Slewing body of a palletizing robot; it carries the arm and its two shoulder drives. Coordinates from the slewing axis and the floor, x forward, y left, mm.
- Below: reducer output at z = 390, pilot 200, eighteen M16 on 270, a 12 dowel; 12 kN m peak.
- Shoulder axis at x = 355, z = 830. Two reducers enter from y = ±362: spigot 340, body 320, 24 M12 on 368; 17.5 kN m peak each.
- The arm's foot, 442 wide, swings between them.
- Gears at z = 445 to 475, on a line at 215°: 270 across on the axis, 189 at 223.5, 57 at 340.5. Lower bearings 62 x 16 and 42 x 17. A housing closes them at z = 495, held by ten M8 and two 8 dowels in the case's rim.
- Levelling pin, 40, at x = -122, z = 980, in y = 247 to 320; its flange, 72, is let in 7 deep at y = 247, with six M6 on 57.
- Stop block: key 52 x 160 x 36, centred at x = 316, two M16 at y = ±60; 285 kN sideways at x = 333.
- Arm buffers, M10, at y = -260: (582, 725) facing up, (166, 976) facing 41° above forward.
- Zero pins, 8, from above: J1's at x = -333, y = 0, through the deck into the buffer post on the base; J2's at x = 363, y = -265, from the arm into the right cheek's top.
- The shoulder motors' cables pass out through both cheeks on a bridge, x = 130 to 190, z = 565 to 573, that reaches to y = ±315.
- 200 a year, indoors.

Both drives, the gears and the levelling anchor must keep their places to one another, so I make them one sand casting in ductile iron.

Two cheeks rise from a round deck. They stand 450 apart, which leaves 4 beside each side of the arm's foot. Each cheek is pocketed from inside down to a wall of about 44 mm, or 22 behind the small recess in its outer face and 14 at the lower front, where the deck's round side cuts the corner off, but keeps frames round its windows and a full barrel round its reducer. The 24 screws see 17,500 / (24 x 0.184) = 4 kN each at peak torque. The eighteen below see 12,000 / (18 x 0.135) = 4.9 kN.

The gear case is cast into the deck with 24 mm walls. That leaves at least 10 mm round every gear and keeps the grease in. Only beside the pinion is the wall thinner: the pocket under the right sling boss leaves 11 mm of it.

The stop's key sits in a milled pocket with 22 mm walls and a 33 mm roof, so iron takes the sideways blow and the M16 only keep the block from tipping. The anchor arm grows out of the left cheek. The tops of cheeks and anchor are cut flat at one height, for the casting to lie on while its underside is machined.

The model, in build123d:

```python
"""Turntable."""

import math
from collections import namedtuple
from functools import cache
from build123d import *

J2_X, J2_Z = 355, 830
ANCHOR_LENGTH, ANCHOR_ANGLE = 500, 162.5  # from the shoulder axis to the levelling pin; the angle runs from forward upward
J2_RANGE = (-40, 85)
DRAFT, LEAD_IN, EDGE_BREAK = 1, 1, 0.5
PLAY = 0.04
PRESS = 0.02
Thread = namedtuple("Thread", "pitch pilot clear head key seat")
METRIC = {3: Thread(0.5, 2.5, 3.4, 5.5, 2.5, 6.5), 4: Thread(0.7, 3.3, 4.5, 7, 3, 8), 6: Thread(1, 5, 6.6, 10, 5, 11),
          8: Thread(1.25, 6.8, 9, 13, 6, 15), 10: Thread(1.5, 8.5, 11, 16, 8, 18), 12: Thread(1.75, 10.2, 13.5, 18, 10, 20),
          16: Thread(2, 14, 17.5, 24, 14, 26), 20: Thread(2.5, 17.5, 22, 30, 17, 33)}  # ISO 261, 273 and 4762
HOLD_D = 8.5  # reamed holes for the fitted bolts that hold a casting on the machine's table and locate it alike from both sides
ZERO_D, CLOCK_D, CLOCK_DEPTH = 8, 12, 18  # H7 holes for the pin that masters an axis, and for the dowel that clocks a link on its reducer
SLOT_RUN = 2  # a pilot or a first dowel locates a piece; the dowel that clocks it stands in a slot toward that, so much longer than wide
Pivot = namedtuple("Pivot", "name code bore outer width abut rest sleeve seal_d seal hub slot face sunk cap plate boss rise screw pcd")
LINK = Pivot("Link", 32008, 40, 68, 19, 46, 61, 50, 62, 5, None, None, 28, 8, 100, 10, 66, 4, 6, 84)
LINK_Y, LINK_GAP, PIN_BOSS = 216, 3, 73  # middle plane of the upper levelling link; gap to, and length of, the bosses that hold both links' pins
PIN_FLANGE = 72
PIN_SUNK = 7
PIN_PCD = 57
STOP_R = 333
STOP_KEY, STOP_KEY_X, STOP_SCREW_Y, STOP_WALL, STOP_ROOF = (52, 160, 36), -17, 60, 22, 33  # the key, one piece with the block, is let into a pocket of the turntable
J1_CASE = 570
J1_FACE = 390
J1_PILOT = 200
J1_OUT_PCD = 270
J2_CASE = 395
J2_SPIGOT = 340
J2_PCD = 368
J2_BODY = 320
BODY_GAP = 6  # between a shoulder reducer's body and the cored part of its cheek
CORD = 3
MODULE = 3
PINION_TEETH = 17
IDLER_TEETH = 61
CENTRE_TEETH = 88
GEAR_ANGLE = 215
IDLER_BEARING = (30, 62, 16)
IDLER_RELIEF = (52, 2)  # under the idler bearing's seat, so that only the outer ring bears
PINION_BEARING = (30, 42, 17)
PINION_SUNK = 14
TABLE_R, TABLE_Z, TABLE_FLARE, DECK_Z, TRAY_Z = 420, 403, 0.445, 492, 430
CHEEK_IN, CHEEK_OUT, BARREL_R = 225, 362, 205
TABLE_SIDE = [(-460, TABLE_Z + 20, 20), (350, TABLE_Z + 20, 20), (J2_X, J2_Z, BARREL_R), (125, 730, 60), (-22, DECK_Z + 30, -30), (-460, DECK_Z - 20, 20)]
TABLE_WELL = [(-30, TRAY_Z + 14, 14), (330, TRAY_Z + 14, 14), (460, 710, 14), (-30, 710, 14)]
TABLE_TRAY = [(-130, 0, 255), (-70, -295, 40), (-70, 295, 40)]  # x, y
TABLE_GAP = [(-62, 608, 40), (62, 608, 40), (CHEEK_IN - 20, 660, 20), (CHEEK_IN - 20, 1100, 20), (20 - CHEEK_IN, 1100, 20), (20 - CHEEK_IN, 660, 20)]  # y, z
CHEEK_WINDOWS = [[(80, 476, 15), (150, 476, 15), (211, 625, 20), (178, 650, 20)], [(262, 475, 15), (280, 477, 15), (354, 580, 18), (300, 585, 13)]]
WINDOW_EDGE = 5
CHEEK_POCKET = [(97, 700, 7), (128, 770, 10), (104, 752, 9)]
CHEEK_ROOM, CHEEK_WALL, WINDOW_WALL = [(18, 438, 10), (276, 438, 10), (376, 532, 10), (497, 755, 10), (190, 870, 10), (98, 742, 10)], 46, 16
DECK_POCKETS = [[(-205, -298, 10), (-250, -274, 20)], [(-345, 182, 12), (-205, 298, 10), (-250, 274, 20)]]  # x, y; under the deck
TABLE_TOP = 1027  # flats on cheeks and anchor that it lies on to be machined
WEB_WINDOW = (102, 505, 88, 50)  # y, z, wide, high
CASE_RADII = (184, 129, 75)
CASE_WALL = 24
CASE_FLOOR = 425
CASE_Z = 495
SLING_BOSS, SLING_R, SLING_Z = (-240, 302), 58, (440, 520)
DECK_CORNER_X, DECK_CORNER = -110, 19  # from here back the deck narrows by this angle, and the sling bosses stand out of it
FRONT_LUG = [(440, 610, 10), (564, 644, 10), (612, 715, 10), (480, 715, 10)]
LUG_POCKET = [(492, 646, 12), (560, 660, 8), (580, 696, 8), (516, 696, 8)]
FRONT_BUFFER, BUFFER_Y, BUFFER_H = (582, 725), -260, 22
J2_ZERO = (8, -265, 249)
BELL_EYE = 50
X, Y, Z = Vector(1, 0, 0), Vector(0, 1, 0), Vector(0, 0, 1)
ON_FLOOR = (Align.CENTER, Align.CENTER, Align.MIN)
SIDES = (-1, 1)  # right, left


def polar(radius, angle):
    return radius * math.cos(math.radians(angle)), radius * math.sin(math.radians(angle))


def xz(point, y=0):
    return Vector(point[0], y, point[1])


REAR_PIN = polar(ANCHOR_LENGTH, ANCHOR_ANGLE)
ANCHOR_PIN = (J2_X + REAR_PIN[0], J2_Z + REAR_PIN[1])
ANCHOR_ARM = [(*ANCHOR_PIN, BELL_EYE - 4), (130, 720, 40), (270, 930, 50)]
IDLER_AT = polar(MODULE * (CENTRE_TEETH + IDLER_TEETH) / 2, GEAR_ANGLE)
PINION_AT = polar(MODULE * (CENTRE_TEETH + 2 * IDLER_TEETH + PINION_TEETH) / 2, GEAR_ANGLE)
GEAR_CASE = [(0, 0, CASE_RADII[0]), (*IDLER_AT, CASE_RADII[1]), (*PINION_AT, CASE_RADII[2]), (*IDLER_AT, CASE_RADII[1])]
OUTER_BOSS = (LINK_Y + LINK.face + LINK_GAP, LINK_Y + LINK.face + LINK_GAP + PIN_BOSS)  # where the levelling pin's boss begins and ends in y


def outline(circles, inset=0):
    """The face inside a belt of lines and arcs round the circles."""
    rings = [(Vector(x, y), r - inset) for x, y, r in circles]
    spans = []
    for (a, ra), (b, rb) in zip(rings, rings[1:] + rings[:1]):
        way = (b - a).normalized().rotate(Axis.Z, math.degrees(math.asin((ra - rb) / (b - a).length)))
        spans.append((a + way.cross(Z) * ra, b + way.cross(Z) * rb, way))
    with BuildSketch() as sketch:
        with BuildLine():
            for (start, end, way), following in zip(spans, spans[1:] + spans[:1]):
                Line(start, end)
                TangentArc(end, following[0], tangent=way)
        make_face()
    face = sketch.face()
    return face if face.normal_at().Z > 0 else -face


def oblong(width, height, radius, x=0, y=0):
    return [(x + u * (width / 2 - radius), y + v * (height / 2 - radius), radius) for u, v in ((-1, -1), (1, -1), (1, 1), (-1, 1))]


def on(at, out):
    """The plane at a point, with its normal out of the metal."""
    return Plane(at, x_dir=Y if abs(out.X) > 1e-6 else X, z_dir=out)


def prism(plane, circles, height, edge=0, draft=DRAFT, fall=(0, 0), inset=0):
    """An outline drawn up from a plane with draft; its top has rounded edges, and falls by so much a mm in x and y."""
    with BuildPart() as body:
        extrude(outline(circles, inset), amount=height + 40 * any(fall), taper=draft)
        top = Plane((0, 0, height), z_dir=(*fall, 1))
        if any(fall):
            split(bisect_by=top, keep=Keep.BOTTOM)
        if edge:
            fillet(body.faces().filter_by(top).sort_by(Axis.Z)[-1].edges(), edge)
    return body.part.moved(plane.location)


def relief(circles, y0, y1, edge=0, **form):
    """A side outline drawn from y0 to y1, narrowing toward y1."""
    body = prism(Plane.XZ.offset(-y0), circles, abs(y1 - y0), edge, **form)
    return body if y1 < y0 else body.mirror(Plane.XZ.offset(-y0))


def slab(circles, y0, y1, edge=0, parting=None, **form):
    """A side outline drawn both ways from the mould's parting."""
    middle = (y0 + y1) / 2 if parting is None else parting
    with BuildPart() as body:
        add([relief(circles, middle, y, edge, **form) for y in (y0, y1)])
    return body.part


def boss(at, out, diameter, height, draft=DRAFT, stock=0):
    """A round boss whose face lies at a point; stock is left on that face for machining."""
    plane = on(Vector(at) + out * stock, -out)
    if not draft:
        return Solid.make_cylinder(diameter / 2, height + stock, plane)
    slope = math.tan(math.radians(draft))
    return Solid.make_cone(diameter / 2 - stock * slope, diameter / 2 + height * slope, height + stock, plane)


def turned(profile):
    """A profile of (diameter, z) revolved about z."""
    with BuildPart() as body:
        with BuildSketch(Plane.XZ):
            with BuildLine():
                Polyline([(d / 2, z) for d, z in profile], close=True)
            make_face()
        revolve(axis=Axis.Z)
    return body.part


def circle(at, out, pcd, count, start=0):
    """Points on a pitch circle: so many at even steps, or at the angles listed."""
    angles = count if isinstance(count, tuple) else [start + 360 * k / count for k in range(count)]
    return [on(at, out).from_local_coords(polar(pcd / 2, a)) for a in angles]


def moved(points, by):
    return [Vector(p) + by for p in points]


Holes = namedtuple("Holes", "name at out d depth through thread thread_depth seat seat_depth reamed pitch", defaults=(False, 0, 0, 0, 0, False, 0))
Bore = namedtuple("Bore", "name at out d depth through", defaults=(False,))
Groove = namedtuple("Groove", "name at out bore")
DowelSlot = namedtuple("DowelSlot", "name at out along d depth")


def tapped(name, at, out, size, depth, through=False):
    return Holes(name, at, out, METRIC[size].pilot, depth if through else depth + 3 * METRIC[size].pitch, through, size, depth, pitch=METRIC[size].pitch)


def clear(name, at, out, size, depth, sunk=0):
    return Holes(name, at, out, METRIC[size].clear, depth, True, seat=METRIC[size].seat if sunk else 0, seat_depth=sunk)


def dowelled(name, at, out, d, depth, through=False):
    return Holes(name, at, out, d, depth, through, reamed=True)


def drilled(name, at, out, d, depth):
    return Holes(name, at, out, d, depth, True)


def face_groove(bore, z, down):
    """A face groove for an O-ring, squeezed by a fifth."""
    return turned([(bore - 1, z), (bore + 2 * CORD + 1, z), (bore + 2 * CORD + 1, z - down * 0.8 * CORD), (bore - 1, z - down * 0.8 * CORD)])


def dowel_slot(d, depth):
    """A slot along x that a dowel slips into."""
    with BuildPart() as slot:
        for mouth, length, taper in ((0, depth, 0), (EDGE_BREAK, EDGE_BREAK, 45)):
            with BuildSketch():
                SlotCenterToCenter(SLOT_RUN, d + PLAY + 2 * mouth)
            extrude(amount=-length, taper=taper)
    return slot.part


def machine(*features):
    """Cuts bores and slots, each with its lead-in, grooves and rows of holes into the part that is being built."""
    holes = []
    for f in features:
        if isinstance(f, Bore):
            mouth, end = f.d + 2 * LEAD_IN, -f.depth - f.through
            add(turned([(0, 0), (mouth, 0), (f.d, -LEAD_IN), (f.d, end), (0, end)]).moved(on(f.at, f.out).location), mode=Mode.SUBTRACT, clean=False)
            continue
        if isinstance(f, Groove):
            add(face_groove(f.bore, 0, 1).moved(on(f.at, f.out).location), mode=Mode.SUBTRACT)
            continue
        if isinstance(f, DowelSlot):
            holes.append(dowel_slot(f.d, f.depth).moved(Plane(f.at, x_dir=f.along, z_dir=f.out).location))
            continue
        profile, z = [(0, 0)], 0
        for d, depth in ((f.seat, f.seat_depth), (f.thread, f.thread_depth), (f.d, f.depth)):
            if d and -depth < z:
                profile, z = profile + [(d, z), (d, -depth)], -depth
        hole = turned(profile + [(0, z)])
        holes += [hole.moved(on(p, f.out).location) for p in f.at]
    if holes:
        add(holes, mode=Mode.SUBTRACT)


def is_cored(feature):
    return isinstance(feature, Bore) and (feature.through or feature.depth > 12)


def cored(features, stock):
    """What the cores leave of the large bores."""
    return [boss(f.at, f.out, f.d - 2 * stock, f.depth + (stock + 1 if f.through else -stock), 0, PIN_SUNK + 2 * stock) for f in features if stock and is_cored(f)]


def pin_features(centre, y, out):
    """The seat of a levelling link's pin, from the side of its flange."""
    floor = xz(centre, y) - out * PIN_SUNK
    return [Bore("pin flange recess", xz(centre, y), out, PIN_FLANGE, PIN_SUNK), Bore("pin seat", floor, out, LINK.bore, PIN_BOSS - PIN_SUNK, True),
            tapped("pin screws", circle(floor, out, PIN_PCD, 6, 30), out, 6, 16)]


def hold_down(points, y, depth):
    return dowelled("hold-down holes", [xz(p, y) for p in points], Y * math.copysign(1, y), HOLD_D, depth, True)


def on_case(along, across, z=CASE_Z):
    return Vector(along, across, z).rotate(Axis.Z, GEAR_ANGLE)


CASE_SCREWS = [on_case(u, s * v) for u, v in ((-162, 59), (-86, 149), (30, 169), (150, 140)) for s in SIDES] + [on_case(282, -101), on_case(235, 118)]
CASE_DOWELS = [on_case(-172, 0), on_case(403, 0)]
J1_OUT_SCREWS = circle((0, 0, CASE_FLOOR), Z, J1_OUT_PCD, 18)
J1_CLOCK_WAY = X.rotate(Axis.Z, 10)
J1_CLOCK = J1_CLOCK_WAY * J1_OUT_PCD / 2 + Z * J1_FACE
STOP_Z = TABLE_Z - 2
STOP_POCKET, STOP_FLOOR = oblong(*STOP_KEY[:2], 10, STOP_R + STOP_KEY_X), STOP_Z + STOP_KEY[2]
REAR_STOP = Location((J2_X, 0, J2_Z), (0, J2_RANGE[0] - 1, 0))  # the lower arm where it meets its rear buffer
REAR_BUFFER = (-25 - BUFFER_H, 234)
REAR_SEAT = Plane(REAR_STOP * on(xz(REAR_BUFFER, BUFFER_Y), X).location)
TURNTABLE_FEATURES = [
    Bore("output pilot", (0, 0, J1_FACE), -Z, J1_PILOT, CASE_FLOOR - J1_FACE, True),
    clear("output screws", moved(J1_OUT_SCREWS, Z * (J1_FACE - CASE_FLOOR)), -Z, 16, CASE_FLOOR - J1_FACE),
    DowelSlot("output dowel", J1_CLOCK, -Z, J1_CLOCK_WAY, CLOCK_D, CLOCK_DEPTH),
    tapped("stop screws", [(STOP_R + STOP_KEY_X, s * STOP_SCREW_Y, STOP_FLOOR) for s in SIDES], -Z, 16, STOP_ROOF, True),
    Bore("idler bearing seat", (*IDLER_AT, CASE_FLOOR), Z, IDLER_BEARING[1], IDLER_BEARING[2]),
    Bore("relief", (*IDLER_AT, CASE_FLOOR - IDLER_BEARING[2]), Z, *IDLER_RELIEF),
    Bore("pinion bearing seat", (*PINION_AT, CASE_FLOOR), Z, PINION_BEARING[1] - PRESS, PINION_SUNK),
    dowelled("J1 zero", [(-STOP_R, 0, TRAY_Z)], Z, ZERO_D, TRAY_Z - TABLE_Z, True),  # its pin drops into the buffer post
    dowelled("J2 zero", [(J2_X + J2_ZERO[0], J2_ZERO[1], TABLE_TOP)], Z, ZERO_D, 14),
    tapped("housing screws", CASE_SCREWS, Z, 8, 20),
    dowelled("housing dowels", CASE_DOWELS, Z, 8, 16),
    tapped("sling eyes", [(SLING_BOSS[0], s * SLING_BOSS[1], SLING_Z[1]) for s in SIDES], Z, 20, 30),
    *[f for s in SIDES for f in (Bore("reducer seat", (J2_X, s * CHEEK_OUT, J2_Z), Y * s, J2_SPIGOT, 34),
                                 tapped("reducer screws", circle((J2_X, s * CHEEK_OUT, J2_Z), Y * s, J2_PCD, 24), Y * s, 12, 28))],
    *pin_features(ANCHOR_PIN, OUTER_BOSS[0], -Y),
    drilled("drain holes", [(x, y, TRAY_Z) for x, y in ((-330, 60), (-190, 230), (275, 130), (275, -130))], Z, HOLD_D, TRAY_Z - TABLE_Z),
    hold_down([(-20, 950), (50, 870)], OUTER_BOSS[1] - 8, PIN_BOSS - 16), hold_down([(538, 674)], BUFFER_Y - 36, 54),
    tapped("buffer studs", [xz(FRONT_BUFFER, BUFFER_Y)], Z, 10, 20),
    tapped("buffer studs", [REAR_SEAT.origin], REAR_SEAT.z_dir, 10, 20)]


@cache
def turntable_skin(stock=0):
    with BuildPart() as cone:
        for rise in (-10, 700):
            with BuildSketch(Plane.XY.offset(TABLE_Z + rise)), Locations((rise * TABLE_FLARE, 0)):
                Circle(TABLE_R + rise * TABLE_FLARE)
        loft(ruled=True)
    with BuildPart() as sling:
        Cylinder(SLING_R, SLING_Z[1] - SLING_Z[0], align=ON_FLOOR)
        fillet(sling.edges().filter_by(GeomType.CIRCLE), 8)
    with BuildPart() as skin:
        add(slab(TABLE_SIDE, 3 - CHEEK_OUT, CHEEK_OUT - 3, 8))
        add([relief(window, s * (CHEEK_OUT - 2), s * (CHEEK_IN - 5), draft=1.5) for window in CHEEK_WINDOWS for s in SIDES], mode=Mode.SUBTRACT)
        fillet([e for side in skin.faces().filter_by(Plane.XZ) for rim in side.inner_wires() for e in rim.edges()], WINDOW_EDGE)
        add(cone.part, mode=Mode.INTERSECT)
        for s in SIDES:
            split(bisect_by=Plane((DECK_CORNER_X, s * (CHEEK_OUT - 3), 0), z_dir=(Y * s).rotate(Axis.Z, s * DECK_CORNER)), keep=Keep.BOTTOM)
            add(boss((J2_X, s * CHEEK_OUT, J2_Z), Y * s, J2_CASE - 2, 20, stock=stock))
            add(sling.part.moved(Pos(SLING_BOSS[0], s * SLING_BOSS[1], SLING_Z[0])))
            add(relief(CHEEK_POCKET, s * CHEEK_OUT, s * (CHEEK_OUT - 25), 4, draft=3), mode=Mode.SUBTRACT)
        add(boss((0, 0, J1_FACE), -Z, J1_CASE, 30, 0, stock))
        add(prism(Plane.XY.offset(DECK_Z + 1), GEAR_CASE, 40, draft=0, inset=-5), mode=Mode.SUBTRACT)
        add(prism(Plane.XY.offset(TRAY_Z), GEAR_CASE, CASE_Z - TRAY_Z + stock, draft=0))
        add(relief(FRONT_LUG, 1 - CHEEK_IN, BUFFER_Y - 36, 4, draft=0))
        add(relief([(REAR_BUFFER[0] - 8, 170, 8), (REAR_BUFFER[0] - 8, 266, 8), (-85, 266, 8), (-160, 96, 8)], BUFFER_Y + 27, BUFFER_Y - 27, 4, draft=0).moved(REAR_STOP))
        add(slab(ANCHOR_ARM, OUTER_BOSS[0] + 8, OUTER_BOSS[1] - 8, 8))
        add([boss(xz(ANCHOR_PIN, y), Y * s, 2 * BELL_EYE, PIN_BOSS / 2, stock=stock) for s, y in zip(SIDES, OUTER_BOSS)])
        split(bisect_by=Plane.XY.offset(TABLE_TOP), keep=Keep.BOTTOM)
    return skin.part


@cache
def turntable_rooms(stock=0):
    with BuildPart() as well:
        add(slab(TABLE_WELL, -CHEEK_IN, CHEEK_IN, 10, draft=0))
        add(prism(on((0, 0, 540), -Z), TABLE_TRAY, 540 - TRAY_Z, 10, draft=0))
        add(prism(Plane.XY.offset(TABLE_Z), GEAR_CASE, CASE_Z - TABLE_Z + stock, draft=0), mode=Mode.SUBTRACT)
        add(prism(Plane.XY.offset(STOP_Z), STOP_POCKET, STOP_KEY[2] + STOP_ROOF, 6, draft=0, inset=-STOP_WALL), mode=Mode.SUBTRACT)
    with BuildPart() as pockets:  # between the ribs of the cheeks, and under the deck
        with BuildSketch(Plane.XZ.offset(1 - CHEEK_IN)):
            add(outline(CHEEK_ROOM))
            add([outline(window, -WINDOW_WALL) for window in CHEEK_WINDOWS], mode=Mode.SUBTRACT)
            with Locations((J2_X, J2_Z)):
                Circle(BARREL_R - 16, mode=Mode.SUBTRACT)
        extrude(amount=CHEEK_IN + CHEEK_WALL - CHEEK_OUT)
        mirror(about=Plane.XZ)
        add([prism(Plane.XY.offset(TABLE_Z), pocket, SLING_Z[1] - TABLE_Z - 44, 6) for pocket in DECK_POCKETS])
    y, z, width, height = WEB_WINDOW
    return [well.part, pockets.part, relief(LUG_POCKET, 2 - CHEEK_IN, -CHEEK_IN - 20, 4),
            prism(Plane.XY.offset(STOP_Z), STOP_POCKET, STOP_KEY[2] - stock, draft=0, inset=stock),
            prism(Plane.YZ.offset(0), TABLE_GAP, 640, draft=0), boss((J2_X, CHEEK_IN, J2_Z), Y, 2 * BARREL_R + 8, 2 * CHEEK_IN, 0),
            *[prism(Plane.YZ.offset(340), oblong(width, height, 10, s * y, z), 110, draft=0) for s in SIDES],
            prism(Plane.XY.offset(CASE_FLOOR + stock), GEAR_CASE, CASE_Z - CASE_FLOOR + 2, draft=0, inset=CASE_WALL), *cored(TURNTABLE_FEATURES, stock),
            boss((J2_X, CHEEK_OUT, J2_Z), Y, J2_BODY + 2 * BODY_GAP, 2 * CHEEK_OUT, 0)]


skin = turntable_skin()
rooms = turntable_rooms()
features = TURNTABLE_FEATURES

with BuildPart() as part:
    add(skin)
    for room in rooms:
        add(room, mode=Mode.SUBTRACT)
    machine(*features)

result = part.part
```
